A 400 g battery pack must not rattle in its bay while a floor robot drives over sills. The pack stands on the bay's door. From the door's upper face, the pack's top is at 37.4 mm and the bay's flat roof at 38.5 mm. The top's flat part is 57 by 68.6 mm, centred under the roof. Whatever fills the gap has to take up moulding tolerances, stay in place when the pack is changed, and stand 60 °C in transit. 50,000 a year.

The gap is only 1.1 mm and varies with two mouldings and a sleeved pack, so a soft filler suits it better than ribs, which would either miss the pack or dent it.

I take self-adhesive foam 1.5 mm thick. In the gap it is squeezed by 0.4 mm, or 27 %, and still touches if the gap grows by 0.3 mm. It sticks to the roof and stays there when the pack comes out. For the 60 °C in transit it has to be microcellular polyurethane with an acrylic adhesive; a polyethylene foam would stay flat after the heat. The foam may lose at most 0.1 mm of its thickness for good, a quarter of the squeeze, or it no longer covers those 0.3 mm.

The pad is 50 by 30 mm, well inside the pack's flat top. With a grade that gives about 10 kPa at this squeeze, 1,500 mm² press with 15 N, nearly four times the pack's weight, and the door can still be closed by hand. The corners are rounded to 3 mm so that they don't peel. It is die-cut from sheet.

The part in build123d (millimetres):

```python
"""Battery pad, drawn unsqueezed. z = 0 is its lower face, 37 mm above the door's upper face; its top sticks to the roof."""

import math
from build123d import *

DRAFT = 0.6
PACK_PAD = (50, 30, 1.5)
TOOL = Mode.PRIVATE


def outline(*corners):
    """A polygon; a corner's third number is its radius."""
    turn = sum(a[0] * b[1] - b[0] * a[1] for a, b in zip(corners, corners[1:] + corners[:1]))
    with BuildSketch() as sketch:
        Polygon(*[c[:2] for c in (corners if turn > 0 else corners[::-1])], align=None)
        for x, y, r in [c for c in corners if len(c) > 2 and c[2]]:
            fillet(sketch.vertices().sort_by_distance((x, y, 0))[0], r)
    return sketch.sketch


def rect(x0, y0, x1, y1, r=0, grow=0):
    x0, x1, y0, y1 = min(x0, x1) - grow, max(x0, x1) + grow, min(y0, y1) - grow, max(y0, y1) + grow
    return outline((x0, y0, r), (x1, y0, r), (x1, y1, r), (x0, y1, r))


def pad(sketch, start, end, draft=DRAFT, mode=Mode.ADD, plane=Plane.XY):
    """Extrudes sketches from start to end along the plane's normal; the sides lean in by the draft on the way."""
    way, solids = Vector(0, 0, math.copysign(1, end - start)), []
    for face in [f for s in (sketch if isinstance(sketch, list) else [sketch]) for f in s.faces()]:
        solid = Solid.extrude(Pos(0, 0, start) * face, (0, 0, end - start))
        if draft:
            solid = solid.draft([f for f in solid.faces() if abs(f.normal_at().Z) < 0.5], Plane((0, 0, start), z_dir=way), draft)
        solids.append(plane * solid)
    return Part(solids) if mode == TOOL else add(solids, mode=mode)


length, width, thick = PACK_PAD
with BuildPart() as foam:
    pad(rect(-length / 2, -width / 2, length / 2, width / 2, 3), 0, thick, 0)

result = foam.part
```
